A walking toy's small motor drives its gear train through this piece, the first and fastest in the train.

Datum: the motor's front face, on the shaft's axis.
- Motor shaft: 2 mm across, with a straight knurl, ending 9 mm from the face. The motor's nose stands out by 1.6 mm.
- Driven wheel: 20 straight teeth, module 0.5, 20° pressure angle, polyamide, 2.6 mm wide. Its axis crosses at right angles, 7.5 mm from the shaft's axis and 6 mm from the face.
- Reduction in this step: 20 to 1, right-handed.
- A turning clip lies across the shaft's line, 11 mm from the face.
- Speed 7,800 rpm. When the legs are held, the wheel pushes along the shaft with up to 1.6 N.
- It must not slip on the shaft, and the wheel must not be able to drive it.
- Greased, indoors. 200,000 a year.

Twenty to one on 20 teeth means a single-start worm. The wheel's pitch radius is 5 mm, so the 7.5 mm centre distance leaves the worm a pitch diameter of 5 mm. Its lead is π × 0.5 = 1.57 mm and the lead angle 5.7°. The wheel can't keep driving it as long as the friction between them is above tan 5.7° × cos 20° = 0.09, but greased acetal on polyamide can fall below that. At 0.05, the wheel's 1.6 N would turn the worm with 0.2 mN m, beside the mould's joint lines with up to about 0.5 mN m, and only the motor's own drag would hold it. So the lock is not yet sure: load the wheel with 1.6 N at its teeth on greased samples, with the motor fitted and switched off, at steps over a full turn of the worm.

The thread rubs at π × 5 × 7,800/60 = 2 m/s. Acetal runs well against polyamide at such speeds and light loads, with grease. It is moulded in a cavity split through the axis. The flanks lean by 20°, which frees them everywhere but beside the two joint lines. There the pull runs along the thread, and one flank on each side of the joint would overhang by up to 0.04 mm along the axis and catch in the mould. So the groove's section at each joint line also runs straight out along the pull. That cuts those flanks back by up to 0.05 mm and fades out within 44° of the joint. Both halves come free without unscrewing.

The wheel pays a little for it. Twice a turn it drops back by up to 0.04 mm, so the drive may hum at 260 Hz. When the wheel pushes, its path is up to twice as steep as the lead over the last 16° before a joint line, and only friction above 0.18 holds the worm there. Past the line the path starts level, and friction above 0.09 stops it again.

The worm is 8 mm long. It fits between nose and clip and covers the wheel's mesh on both sides. The bore is 0.025 mm under the shaft's size, and the knurl bites in over about 7 mm. The wall under the thread is 0.9 mm. A chamfer at the motor's end of the bore leads the shaft in.

CAD program (build123d, mm):

```python
"""Worm. Right-handed, one start; a groove's middle crosses x at z = 0.

z = 0 is the worm's middle, 5.8 mm from the motor's face; z points to the motor.
"""

import math
from build123d import *

PIN = 2
MODULE = 0.5
BACKLASH = 0.06
WORM_PITCH_D, WORM_LONG = 5, 8
WORM_TIGHT = 0.025


def tan(angle):
    return math.tan(math.radians(angle))


def rod(start, end, d, draft=0.0):
    """A round bar, d across at its start, that grows by the draft."""
    way = Vector(end) - Vector(start)
    at = Plane(start, z_dir=way)
    return Solid.make_cone(d / 2, d / 2 + way.length * tan(draft), way.length, at) if draft else Solid.make_cylinder(d / 2, way.length, at)


def turned(profile, axis=Axis.Z):
    """The solid of revolution of a closed profile of (radius, z); a list among the points is a spline through them."""
    runs = [[Vector(r, 0, z) for r, z in (step if isinstance(step, list) else [step])] for step in profile]
    edges = []
    for run, after in zip(runs, runs[1:] + runs[:1]):
        edges += [Edge.make_spline(run)] if len(run) > 1 else []
        edges.append(Edge.make_line(run[-1], after[0]))
    return Solid.revolve(Face(Wire(edges)), 360, axis)


WORM_LEAD = math.pi * MODULE

pitch = WORM_PITCH_D / 2
root, tip = pitch - 1.25 * MODULE, pitch + 0.95 * MODULE

def half(r):
    return (WORM_LEAD / 2 + BACKLASH) / 2 + (r - pitch) * tan(20)

gap = Wire.make_polygon([(r, 0, hand * half(r)) for r, hand in ((root - 0.1, -1), (tip + 0.1, -1), (tip + 0.1, 1), (root - 0.1, 1))])  # the core fills it up to the root
turn = Solid.sweep(Face(gap), Wire([Edge.make_helix(WORM_LEAD, WORM_LEAD, pitch)]), is_frenet=True)

# The mould opens along x. At its joint lines the groove also runs straight out, so that no flank overhangs the pull.
point = pitch - half(pitch) / tan(20)  # where the groove's flanks would meet
section = Wire.make_polygon([(point, 0, 0), (tip + 0.1, 0, -half(tip + 0.1)), (tip + 0.1, 0, half(tip + 0.1))])
way_out = Pos(0, -3, 0) * Solid.extrude(Face(section), Vector(0, 6, 0))
with BuildPart() as p:
    add(Rot(0, 0, 37) * rod((0, 0, -WORM_LONG / 2), (0, 0, WORM_LONG / 2), 2 * tip))
    for k in range(-4, 3):
        add(Pos(0, 0, k * WORM_LEAD) * turn, mode=Mode.SUBTRACT)
    for k in range(-6, 6):  # the groove crosses a joint line every half turn
        add(Pos(0, 0, (k / 2 + 0.25) * WORM_LEAD) * Rot(0, 0, 90 + 180 * k) * way_out, mode=Mode.SUBTRACT)
    add(Rot(0, 0, 37) * rod((0, 0, -WORM_LONG / 2), (0, 0, WORM_LONG / 2), 2 * root))  # the core
    bore = (PIN - WORM_TIGHT) / 2
    add(turned([(0, -5), (bore, -5), (bore, WORM_LONG / 2 - 0.4), (bore + 0.3, WORM_LONG / 2), (0, WORM_LONG / 2)]), mode=Mode.SUBTRACT)

result = p.part
```
